One quarter of a training platform's floor, five a year, is this walked-on panel, which must take 2 kN anywhere. With x from the platform's centreline and y from its front edge, it covers x 0 to 1,200 and y 0 to 1,200 except for a trench inside x 210 from y 60 back, and clears a 160 mm square post foot centred on 1,110, 380; it is 15 mm thick to match its neighbours. Steel joists 40 mm wide at x 232, 620 and 1,008 have screw holes at y 50 and 1,150, a cross joist under y 20 to 60 carries the strip in front of the trench, an edge joist at x 1,155 from y 640 back has them at x 1,164, y 680 and 1,150, splice boards under the rear joint have them at x 341, 511, 729 and 899, y 1,170, and the edge skirts screw on at x 1,080 in front and y 120, 508 and 750 at the side.

Plywood spans in both directions, takes wood screws in its edge and is cut in one routing job, notch included. Between joists the clear span is 348 mm. With 300 mm of width sharing 2 kN, the stress is 15 MPa.

The weak spot is the front outer corner, which overhangs the last joist by 172 mm. A load at the very corner can spread to one side only, over about 172 mm of width, and gives 53 MPa there, while even strong birch plywood breaks at about 40. On that joist alone, the corner misses the 2 kN. So does the side corner behind the notch, at y 465: it overhangs as far, and the edge joist starts 175 mm behind it, too far back to count on. The frame's designer is therefore asked for one more 40 mm joist, at x 1,155 from y 10 to 285, its top level with the others, tied to the joist at x 1,008 and standing on two legs with levelling feet of its own, and for an edge joist that starts at y 475 instead of 640. Both end 15 mm short of the post foot. The panel then overhangs the steel by 25 mm at most at either corner. Of 2 kN on a 50 mm square at the very corner, half hangs over, 12.5 mm out on average, and gives 7 MPa over those 50 mm of width. The front edge between joists then works hardest: only 150 mm of width shares the load there, which gives 31 MPa. Until the frame has both joists, neither corner carries the 2 kN. The panel still wants a strong birch grade and a load test.

The notch clears the post foot by 5 mm, and its inner corners are rounded to 8 mm for the cutter. Ten screws hold the panel: six into steel and four into the splice boards. Their heads sink 5 mm into 12 mm counterbores, which leaves 10 mm of wood to clamp and a flat top for the floor covering. The joist at x 620 and the short one under the front corner only support. Four 2.8 mm pilot holes, 26 mm deep at mid-thickness, take the skirt screws without splitting the edge.

The part in CadQuery (millimetres):

```python
"""Front panel left. Its front edge, the brief's y = 0, lies on y = -1110 here; its top is z = 15."""

import cadquery as cq

SHEET_CLEAR = 5
DECK_X, DECK_Y, DECK_JOINT = 1200, -1110, 90
PLY_T, SCREW_SINK = 15, 5
TRENCH_X = 210
TRENCH_Y = -1050
LANDING_Y = -480
JOISTS_X = (232, 620, 1008)
DECK_SCREWS_Y = (-1060, 40)
RIM_JOIST_X, RIM_SCREW_OFFSET, RIM_SCREWS_Y = 1155, 9, (-430, 40)  # under the panel's side edge
BUTT_SCREWS = (170, 60)
WOOD_PILOT = 2.8
SKIRT_END = 120
FLANGE = 160
PORTAL_Y, POST_X = -730, 1110


def span(size, middle=0):
    return middle - size / 2, middle + size / 2


def butt_screws():
    middles = [(near + far) / 2 for near, far in zip(JOISTS_X, JOISTS_X[1:])]
    return [(x, DECK_JOINT - BUTT_SCREWS[1] / 2) for middle in middles for x in span(BUTT_SCREWS[0], middle)]


def deck_screws():
    return [(x, y) for x in JOISTS_X[::2] for y in DECK_SCREWS_Y] + [(RIM_JOIST_X + RIM_SCREW_OFFSET, y) for y in RIM_SCREWS_Y]


# A quarter of the deck's outline, from the trench round to the side
notch_x = POST_X - FLANGE / 2 - 5
near, far = span(FLANGE + 10, PORTAL_Y)
deck_edge = [
    (TRENCH_X, DECK_JOINT),
    (TRENCH_X, TRENCH_Y),
    (0, TRENCH_Y),
    (0, DECK_Y),
    (DECK_X, DECK_Y),
    (DECK_X, near),
    (notch_x, near),
    (notch_x, far),
    (DECK_X, far),
    (DECK_X, DECK_JOINT),
]

panel = (
    cq.Workplane("XY")
    .polyline(deck_edge)
    .close()
    .extrude(PLY_T)
    # inner corners of the trench and the post's notch
    .edges("|Z and (not (<X or >X or >Y))")
    .fillet(8)
    # outer corners along the side
    .edges("|Z and >X and (not >Y)")
    .fillet(3)
    .faces(">Z")
    .workplane(origin=(0, 0, PLY_T))
    .pushPoints(deck_screws() + butt_screws())
    .cboreHole(SHEET_CLEAR, 12, SCREW_SINK)
)

# Skirt screws into the plywood's edge
front_pilot = (
    cq.Workplane("XZ", origin=(DECK_X - SKIRT_END, DECK_Y, PLY_T / 2))
    .circle(WOOD_PILOT / 2)
    .extrude(-26)
)
side_pilots = (
    cq.Workplane("YZ", origin=(DECK_X, 0, PLY_T / 2))
    .pushPoints([(DECK_Y + SKIRT_END, 0), (LANDING_Y - 2 - SKIRT_END, 0), (LANDING_Y + SKIRT_END, 0)])
    .circle(WOOD_PILOT / 2)
    .extrude(-26)
)

result = panel.cut(front_pilot).cut(side_pilots)
```
